Bought ball-lock pins hold the hulls of a small workboat to its cross beams. The pin's grip is longer than the socket it passes through, so something must make up the difference.

Requirements:
- The pin is 8 mm in diameter, with 50 mm of grip between its shoulder and its locking balls. The shoulder is 12 across.
- The socket is a welded aluminium square tube, 40 mm through, with 8.2 holes that locate the pin.
- The part sits on the tube's face, concentric with the hole. The deck lies 20 mm below the pin's axis.
- The tube's walls take the working load. This part takes the shoulder's pressure and knocks on the handle.
- It is painted together with the hull and used in salt water.
- Four a year.

The gap to fill is 50 - 40 = 10 mm. I make the boss 9 long, so the balls snap out with 1 mm to spare, less the paint on the faces.

It is round and welded to an aluminium tube, so it is turned and drilled from 6061 bar. The body is 20 across, which gives the pin's shoulder a full seat. The foot widens to 24 through a 2 mm cone, so that it blends into the weld, and still clears the deck by 8 mm.

The bore is 8.5, wider than the tube's 8.2. The tube therefore keeps the job of locating the pin, and a little weld distortion or paint in the boss does not make it bind. A 0.5 chamfer at the mouth leads the pin in.

The part in CadQuery (millimetres):

```python
"""Pin boss."""

import cadquery as cq

EDGE_BREAK = 0.5
PIN_BOSS_D, PIN_BOSS_L, PIN_BOSS_HOLE = 20, 9, 8.5  # with the sleeve, 1 less than the pin's grip
PIN_BOSS_FLARE, PIN_BOSS_LAND = 2, 0.5  # its foot blends into the weld

boss = (
    cq.Workplane("XZ")
    .polyline(
        [
            (0, 0),
            (PIN_BOSS_D / 2 + PIN_BOSS_FLARE, 0),
            (PIN_BOSS_D / 2 + PIN_BOSS_FLARE, PIN_BOSS_LAND),
            (PIN_BOSS_D / 2, PIN_BOSS_LAND + PIN_BOSS_FLARE),
            (PIN_BOSS_D / 2, PIN_BOSS_L),
            (0, PIN_BOSS_L),
        ]
    )
    .close()
    .revolve(360, (0, 0, 0), (0, 1, 0))
    .faces(">Z")
    .workplane(origin=(0, 0, PIN_BOSS_L))
    .hole(PIN_BOSS_HOLE)
    .faces(">Z")
    .edges()
    .chamfer(EDGE_BREAK)
)

result = boss
```
